Design the large gear of a right-angle pair that drives a cart's wheel. Its pinion has 12 straight teeth of module 3.25, a 22.5° pressure angle, a 20 mm face and a tip height of 1.15 modules; the step down should be close to 3.1 : 1. The gear slides on an axle spline of 22 involute teeth, module 1.5, 20° pressure angle, 36 mm over the tips, and is clamped endwise with its back 30 mm from the pinion's axis. It is fitted on either side of the pinion, and on one side only 14 mm of the spline reaches into it. It carries 233 N m at 52 rpm, or half that at 105 rpm, in oil, inside a housing of 127 mm bore. We need 1,200 a year.

37 teeth give 3.08 : 1 and a diameter of 121.6 mm over the tips, inside the 127 mm bore. At the middle of the face the tooth force is 233 N m / 50.6 mm = 4.6 kN. That calls for hard flanks on a tough core: 16MnCr5, turned, with milled teeth, then case-hardened and lapped with its pinion.

The pinion's teeth are tall, so these are short above the pitch line, 0.65 module. All tooth lines run to the point where the axes cross.

The hub is 33 mm long and broached right through, so it fits the axle either way round. With only 14 mm engaged, the spline teeth see about 17 MPa. Between hub and teeth the front is dished, leaving an 11.5 mm web.

The model, in build123d:

```python
"""Ring gear."""

import math
from build123d import *

def polar(r, angle, about=(0, 0)):
    return about[0] + r * math.cos(math.radians(angle)), about[1] + r * math.sin(math.radians(angle))


def heading(a, b):
    return math.degrees(math.atan2(b[1] - a[1], b[0] - a[0]))


def rad(r):
    """A corner's third number is a chamfer; rad(r) makes it a radius."""
    return -r


def corners(points, closed=True):
    """Lines (start, end) and arcs (start, middle, end) along points, with their corners broken."""
    ends = []
    for k, p in enumerate(points):
        size, at = p[2] if len(p) > 2 else 0, p[:2]
        if not size:
            ends.append([at])
            continue
        back, on = heading(at, points[k - 1]), heading(at, points[(k + 1) % len(points)])
        opening = (on - back + 180) % 360 - 180
        half = math.radians(abs(opening) / 2)
        leg = size if size > 0 else -size / math.tan(half)
        middle = [polar(size - size / math.sin(half), back + opening / 2, at)] if size < 0 else []
        ends.append([polar(leg, back, at), *middle, polar(leg, on, at)])
    path = []
    for k, end in enumerate(ends):
        path += [tuple(end)] if len(end) > 1 else []
        if (closed or k + 1 < len(ends)) and math.dist(end[-1], ends[(k + 1) % len(ends)][0]) > 1e-6:
            path.append((end[-1], ends[(k + 1) % len(ends)][0]))
    return path


RING_SPLINE = (1.5, 22)
RING_BACK, RING_HUB, RING_DISH, HUB_R, RING_BORE = 30, 33, (41, 18.5), 24, 30.5
BEVEL_M = 3.25
BEVEL_TEETH = (12, 37)
BEVEL_FACE = 20
BEVEL_ANGLE = 22.5
BEVEL_BACKLASH = 0.26
ADDENDA = (1.15, 0.65)
CONE_DISTANCE = BEVEL_M * math.hypot(*BEVEL_TEETH) / 2
CONES = (math.atan2(*BEVEL_TEETH), math.atan2(*BEVEL_TEETH[::-1]))


def on_cone(which, along, high):
    """Radius and height of a point so far along the pitch cone, and so high over it at the heel."""
    high *= along / CONE_DISTANCE
    return along * math.sin(CONES[which]) + high * math.cos(CONES[which]), along * math.cos(CONES[which]) - high * math.sin(CONES[which])


RING_HEEL, RING_ROOT = on_cone(1, CONE_DISTANCE, ADDENDA[1] * BEVEL_M), on_cone(1, CONE_DISTANCE, -2 * BEVEL_M)
RING_TOE_Z = RING_HEEL[1] * RING_DISH[0] / RING_HEEL[0]
RING = [(RING_BORE / 2, RING_BACK - RING_HUB, 0.5), (HUB_R, RING_BACK - RING_HUB, 1), (HUB_R, RING_TOE_Z), (RING_DISH[0], RING_TOE_Z), RING_HEEL, RING_ROOT, (RING_ROOT[0], RING_BACK, 0.5), (RING_BORE / 2, RING_BACK, 1)]


def tip(m, teeth):
    return m * (teeth + 2) / 2


def face_of(path, plane=Plane.XY):
    return plane * Face(Wire([Edge.make_line(*s) if len(s) == 2 else Edge.make_three_point_arc(*s) for s in path]))


def outline(points, plane=Plane.XY):
    return face_of(corners(points), plane)


def section(points):
    """A half section (radius, height) to revolve about z."""
    return outline(points, Plane.XZ)


def level(z):
    return Plane.XY.offset(z)


def raise_to(sketch, z0, z1, draft=0, mode=Mode.ADD):
    """Extrudes a sketch that lies at z0 up or down to z1, narrowing by the draft."""
    if draft and (sketch.normal_at().Z > 0) != (z1 > z0):
        sketch = -sketch
    extrude(sketch, abs(z1 - z0), dir=(0, 0, math.copysign(1, z1 - z0)), taper=draft, mode=mode)


def turn_off(points):
    revolve(section(points), Axis.Z, mode=Mode.SUBTRACT)


def half_tooth(m, teeth, r, backlash):
    """Half the angle that a 20 degree involute tooth takes up at radius r."""
    pitch = m * teeth / 2
    involute = lambda x: math.tan(a := math.acos(min(pitch * math.cos(math.radians(20)) / x, 1))) - a
    return math.degrees((math.pi * m / 2 - backlash) / (2 * pitch) + involute(pitch) - involute(r))


def spline_bore(m, teeth):
    """The broach's outline for a splined hub."""
    flank = [(r, half_tooth(m, teeth, r, -0.04)) for r in (m * (teeth / 2 - 0.8), m * teeth / 2, tip(m, teeth) + 0.04)]
    return [polar(r, 360 * k / teeth + a) for k in range(teeth) for r, a in [*[(r, -a) for r, a in flank], *flank[::-1]]]


def broach(spline, z0, z1):
    raise_to(outline(spline_bore(*spline), level(z0)), z0, z1, mode=Mode.SUBTRACT)


def bevel_gap(which):
    """One side of a tooth gap at the heel, as (across, high) over the pitch cone: the flank's points from the top, and the root's centre and radius."""
    cone, teeth, angle = CONES[which], BEVEL_TEETH[which], math.radians(BEVEL_ANGLE)
    base = math.asin(math.sin(cone) * math.cos(angle))
    roll = lambda g: math.acos(min(math.cos(g) / math.cos(base), 1)) / math.sin(base) - math.acos(min(math.tan(base) / math.tan(g), 1))
    thick = BEVEL_M * (math.pi / 2 + (ADDENDA[which] - ADDENDA[1 - which]) * math.tan(angle)) - BEVEL_BACKLASH / 2

    def point(g):
        wide = math.pi / teeth - thick / (BEVEL_M * teeth) - roll(cone) + roll(g)
        x, y, z = math.sin(g) * math.cos(wide), math.sin(g) * math.sin(wide), math.cos(g)
        out = CONE_DISTANCE / (x * math.sin(cone) + z * math.cos(cone))
        return y * out, (x * math.cos(cone) - z * math.sin(cone)) * out

    top, low = cone + (ADDENDA[which] + 0.15) * BEVEL_M / CONE_DISTANCE, max(base, cone - ADDENDA[1 - which] * BEVEL_M / CONE_DISTANCE)
    flank = [point(low + (top - low) * (k / 7) ** 1.4) for k in range(7, -1, -1)]
    lean = math.radians(heading(flank[-1], point(low + 1e-5)))
    return flank, flank[-1][1] + flank[-1][0] / math.tan(lean), flank[-1][0] / math.sin(lean)


def bevel_gaps(which, first):
    """Cuts straight bevel teeth whose lines all run to the origin."""
    flank, centre, radius = bevel_gap(which)
    ends = []
    for along in (CONE_DISTANCE - BEVEL_FACE - 3, CONE_DISTANCE + 2):
        def at(across, high):
            r, z = on_cone(which, along, high)
            return Vector(r, across * along / CONE_DISTANCE, z)
        left, right = [at(-u, v) for u, v in flank], [at(u, v) for u, v in flank[::-1]]
        roof = at(0, flank[0][1] + 2)
        ends.append(Wire([Edge.make_spline(left), Edge.make_three_point_arc(left[-1], at(0, centre - radius), right[0]), Edge.make_spline(right), Edge.make_line(right[-1], roof), Edge.make_line(roof, left[0])]))
    gap = Solid.make_loft(ends, ruled=True)
    add([gap.rotate(Axis.Z, first + 360 * k / BEVEL_TEETH[which]) for k in range(BEVEL_TEETH[which])], mode=Mode.SUBTRACT)


with BuildPart() as gear:
    revolve(section(RING), Axis.Z)
    turn_off([(HUB_R, 0), (RING_DISH[0], 0), (*RING_DISH, rad(1)), (HUB_R, RING_DISH[1], rad(1))])
    bevel_gaps(1, 0)
    broach(RING_SPLINE, RING_BACK - RING_HUB, RING_BACK)

result = gear.part
```
